Contact pressure in a 160 A rotary switch comes from one small spring behind each knife. It sits in the rotor and pushes on a steel plate that lies on the knife's back.
- Force: 28 N at each end of the knife with the contacts closed.
- Height between the plate and the slot's wall: 2 mm.
- Slot width: 15.4 mm at its narrowest.
- The plate offers a seat up to 21 mm to each side of the middle, and the push should come close to the contacts, which start at 23 mm.
- A 3 mm dowel through the middle holds spring, plate and knife in the rotor.
- When the switch opens, the knife moves in by up to 0.4 mm, and the spring must follow it.
- Life: 1,040 closings in 20 years, in grease.
- 16,000 are needed a year.

With only 2 mm of height and two ends to press, a leaf bow suits better than coils: its back lies on the slot's wall and its two arms push on the plate. It is sheared from hard 301 stainless strip 15 mm wide, pierced and bent, which suits 16,000 a year.

The bow is 40 mm long, so its ends press 20 mm from the middle, 1 mm inside the plate's edge. The flat back is 12 mm long, which leaves arms of 14 mm.

The thickness is 0.6 mm. The model is not the free shape: it has bends of 6.9° and ends that lie 0.3 mm inside the plate, and a bow made like that would press with only about 7 N. Each bend is therefore made 3.5° sharper than drawn, at 10.4°. With the 0.3 mm, each end is deflected about 1.15 mm; at about 24.5 N/mm that gives 28 N.

The highest stress is beside the dowel's hole: 28 N x 14 mm / (11.8 x 0.6² / 6) = about 550 MPa, which hard spring strip carries. The hole is 3.2 mm, so the bow can flex without binding on the dowel.

The model, in build123d:

```python
"""Contact spring. A bow: its back lies in the rotor and its ends press pinch plate and knife on the fixed contacts.

Not drawn in its free shape: z = 0 is the plate's face, and the ends lie 0.3 under it. Each bend is made 3.5 degrees sharper than here.
"""

from build123d import *

BAR_T = 4
KNIFE_T = 3
BOW_T = 0.6
PINCH_T = 1.5
ROTOR_SLOT = 8.5
KNIFE_HOLE = 3.2
BOW_L, BOW_WIDE, BOW_BACK, BOW_PRESS = 40, 15, 12, 0.3


def outline(points):
    """A polygon that faces +z, whichever way its corners run."""
    area = sum(p[0] * q[1] - q[0] * p[1] for p, q in zip(points, points[1:] + points[:1]))
    with BuildSketch() as s:
        Polygon(*(points if area > 0 else points[::-1]), align=None)
    return s.sketch


def both_sides(half):
    """A line of corners, then its mirror image across x = 0 on the way back."""
    return half + [(-x, y) for x, y in half[::-1]]


def folded(points, t, r=None):
    """The section of a sheet that lies to the left of a line of corners, bent at each with the inside radius r."""
    line = [Vector(p) for p in points]
    ways = [(q - p).normalized() for p, q in zip(line, line[1:])]
    lefts = [Vector(-d.Y, d.X) for d in ways]
    other = [p + (a + b) * (t / (1 + a.dot(b))) for p, a, b in zip(line, lefts[:1] + lefts, lefts + lefts[-1:])]
    with BuildSketch() as s:
        add(outline([(p.X, p.Y) for p in line + other[::-1]]))
        for k in range(1, len(line) - 1):
            inner, outer = (other[k], line[k]) if ways[k - 1].cross(ways[k]).Z > 0 else (line[k], other[k])
            fillet(s.vertices().sort_by_distance(inner)[0], r or t)
            fillet(s.vertices().sort_by_distance(outer)[0], (r or t) + t)
    return s.sketch


crown = ROTOR_SLOT - BAR_T / 2 - KNIFE_T - PINCH_T
with BuildPart() as p:
    extrude(Plane.YZ * folded(both_sides([(-BOW_L / 2, -BOW_PRESS), (-BOW_BACK / 2, crown - BOW_T)]), BOW_T, 10 * BOW_T), BOW_WIDE / 2, both=True)
    Hole(KNIFE_HOLE / 2)

result = p.part
```
